- Takes the base motor's drive to the hollow input sleeve of a robot's reducer.
- Datum: the sleeve's end face, on its axis. The face is 100 mm across, with a pilot 73.98 mm across and 6 high, and six M5 threads on an 87 mm circle.
- Mating pinion: 32 teeth, module 1.5, 20°, axis 108 mm away, teeth from 1 mm below the datum to 15 above.
- Cables run up the middle; keep the sleeve's bore open.
- Torque: 1200 N m at the joint through 33:1, so 36 N m. Speed about 1,150 rpm, often reversing, in grease.
- Room: 177 mm across, 23 mm high.
- 3,000 a year.

The centre distance settles the tooth count: 2 × 108 / 1.5 − 32 = 112. The tips are then 171 mm across, which leaves 3 mm all round in the room.

The teeth are 14 mm wide, so the pinion overlaps them by 1 mm at each end. Tooth force is 36 N m / 0.084 m = 430 N, and the bending stress is about 46 MPa. Wear from constant reversing matters more than strength, so I use 16MnCr5, hobbed and case-hardened.

The 74 mm bore is ground after hardening, because its run-out goes straight into the mesh. It has 0.02 mm of play on the pilot.

Inside the rim, the web is only 8 mm thick. The 146 mm recess takes off 0.6 kg that the motor would have to speed up, and the heads of the six M5 screws stay below the rim.

The part in CadQuery (millimetres):

```python
"""Centre gear."""

import math
import cadquery as cq

LEAD_IN = 0.5
CLEAR = {3: 3.4, 4: 4.5, 5: 5.5, 6: 6.6, 8: 9, 10: 11, 12: 13.5, 16: 18}
BACKLASH = 0.06

MODULE, COUNT = 1.5, 112
WIDTH = 14
FLOOR = 8  # height of the face that the screws sit on
TIP_R, BORE_R, RECESS_R = MODULE * (COUNT + 2) / 2, 74 / 2, 146 / 2
SCREWS, SCREW_CIRCLE_R = 6, 43.5


def polar(r, angle):
    return r * math.cos(math.radians(angle)), r * math.sin(math.radians(angle))


def toothed(m, count, width):
    """20 degree involutes, a tooth on +x; the tips stand proud of the blank."""
    pitch_r = m * count / 2
    base_r, root_r, tip_r = pitch_r * math.cos(math.radians(20)), pitch_r - 1.25 * m, pitch_r + 1.15 * m

    def half_gap(r):
        involute = [math.tan(a) - a for a in (math.acos(min(base_r / r, 1)), math.radians(20))]
        return math.degrees((math.pi * m / 2 + BACKLASH) / 2 / pitch_r + involute[0] - involute[1])

    outline = cq.Workplane("XY")
    for k in range(count):
        gap = (k + 0.5) * 360 / count
        (foot, middle, tip), (next_foot, next_middle, next_tip) = [
            [polar(r, gap + side * half_gap(r)) for r in (root_r, pitch_r, tip_r)] for side in (-1, 1)
        ]
        outline = outline.lineTo(*tip) if k else outline.moveTo(*tip)
        outline = outline.threePointArc(middle, foot).lineTo(*next_foot).threePointArc(next_middle, next_tip)
    return outline.close().extrude(width)


# Radius and z round the blank, with a lead-in chamfer on each outside corner
blank = (
    cq.Workplane("XZ")
    .polyline([
        (TIP_R - LEAD_IN, 0),
        (TIP_R, LEAD_IN),
        (TIP_R, WIDTH - LEAD_IN),
        (TIP_R - LEAD_IN, WIDTH),
        (RECESS_R + LEAD_IN, WIDTH),
        (RECESS_R, WIDTH - LEAD_IN),
        (RECESS_R, FLOOR),
        (BORE_R + LEAD_IN, FLOOR),
        (BORE_R, FLOOR - LEAD_IN),
        (BORE_R, LEAD_IN),
        (BORE_R + LEAD_IN, 0),
    ])
    .close()
    .revolve(360, (0, 0, 0), (0, 1, 0))
)

screw_holes = (
    cq.Workplane("XY")
    .polarArray(SCREW_CIRCLE_R, 0, 360, SCREWS)
    .circle(CLEAR[5] / 2)
    .extrude(WIDTH)
)

gear = blank.intersect(toothed(MODULE, COUNT, WIDTH)).cut(screw_holes)

result = gear
```
